Each side battery box of our drone has two large faces: a floor, bolted to rails on the legs, and a cover. Design one plate that serves as either. At four an aircraft, that is 240 a year.

Face size: 263 mm along the legs by 241 mm across. From its centre, corner bars have M3 threads at ±125.5 mm along and ±100 across. The rails have M4 threads at ±96 along and ±69 across; their screws have 7.6 mm heads, inside the box.

The loaded box weighs 10 kg and leans 22.5 degrees. In a 3 g landing it pulls 270 N along the floor, acting 72 mm away from it, and presses 115 N onto it. The pack lies 10 mm clear of both faces and needs air. Weight matters.

As a floor, the plate carries the box from its corner screws to the rail screws, 43 mm away. The 270 N acts 72 mm off the floor, so it also tips the box: 270 x 72 / 192 = 101 N at each rail. That calls for a little stiffness, so the sheet is 1.5 mm thick. It is 7075 for strength: the common aluminium alloys are all about equally stiff.

Most of the face carries little. Twenty-three ports of 38 mm, in five staggered rows, take out 41% of the area, let air through and bring the plate to about 160 g. Straps of 10 mm or more remain between the ports.

The tightest place is beside the rail screws, where 1.75 mm is left between hole and port; the screw head still bears on metal all round. The cover leaves those four holes empty.

CAD program (build123d, mm):

```python
"""Bay wall."""

from build123d import *

CLEAR = {3: 3.4, 4: 4.5, 5: 5.5, 6: 6.6}
BOX_W = 263
BOX_DEPTH = 241
BOX_T = 1
BAY_WALL_T = 1.5
BAR = 10
BAR_LID_Y = 100
BAR_X = BOX_W / 2 - BOX_T - BAR / 2
PORT_D = 38
VENT = (28, 8)
MESH_PITCH = (48, 46)
RAIL_V = 96
RAIL_SCREW_Y = 69
DOOR_STUD = (5.5, 2)


def four(x, y):
    return [(a * x, b * y) for a in (-1, 1) for b in (-1, 1)]


def mirrored(half):
    """Closes the corners of a right half with those of the left."""
    return [*half, *[(-c[0], *c[1:]) for c in half[::-1] if c[0]]]


def blend(sketch, radius, *points):
    """Rounds the corners of a sketch that lie nearest to the points."""
    fillet([sketch.vertices().sort_by_distance((*p, 0))[0] for p in points], radius)


def outline(*corners):
    """A polygon; a corner (x, y, r) is rounded."""
    with BuildSketch() as sketch:
        Polygon(*[c[:2] for c in corners], align=None)
        for c in corners:
            if len(c) > 2:
                blend(sketch, c[2], c[:2])
    return sketch.sketch


def span(x0, x1, y0, y1):
    return outline((x0, y0), (x1, y0), (x1, y1), (x0, y1))


def panel(x0, x1, y0, y1, holes, vents=(), turn=0, notches=(), thickness=BOX_T):
    """A box plate. holes: (diameter, places); vents: the places of slots; notches: those of the studs that its lower edge hooks over."""
    half = (DOOR_STUD[0] + 0.3) / 2
    with BuildPart() as part:
        with BuildSketch() as sketch:
            add(span(x0, x1, y0, y1))
            fillet(sketch.vertices(), 1)
            for d, places in holes:
                with Locations(*places):
                    Circle(d / 2, mode=Mode.SUBTRACT)
            if vents:
                with Locations(*vents):
                    RectangleRounded(*VENT, 2, rotation=turn, mode=Mode.SUBTRACT)
            for x, y in notches:
                with Locations((x, 0)):
                    add(outline(*mirrored([(half + 1.5, y0 - 0.5), (half, y0 + 1), (half, y + half, half - 0.1)])), mode=Mode.SUBTRACT)
        extrude(amount=thickness)
    return part.part


def mesh(middle=0):
    """Five staggered rows of ports."""
    return [(middle + MESH_PITCH[0] * (k - (4 - row % 2) / 2), MESH_PITCH[1] * (row - 2)) for row in range(5) for k in range(5 - row % 2)]


holes = [(CLEAR[3], four(BAR_X, BAR_LID_Y)), (CLEAR[4], four(RAIL_V, RAIL_SCREW_Y)), (PORT_D, mesh())]

result = panel(-BOX_W / 2, BOX_W / 2, -BOX_DEPTH / 2, BOX_DEPTH / 2, holes, thickness=BAY_WALL_T)
```
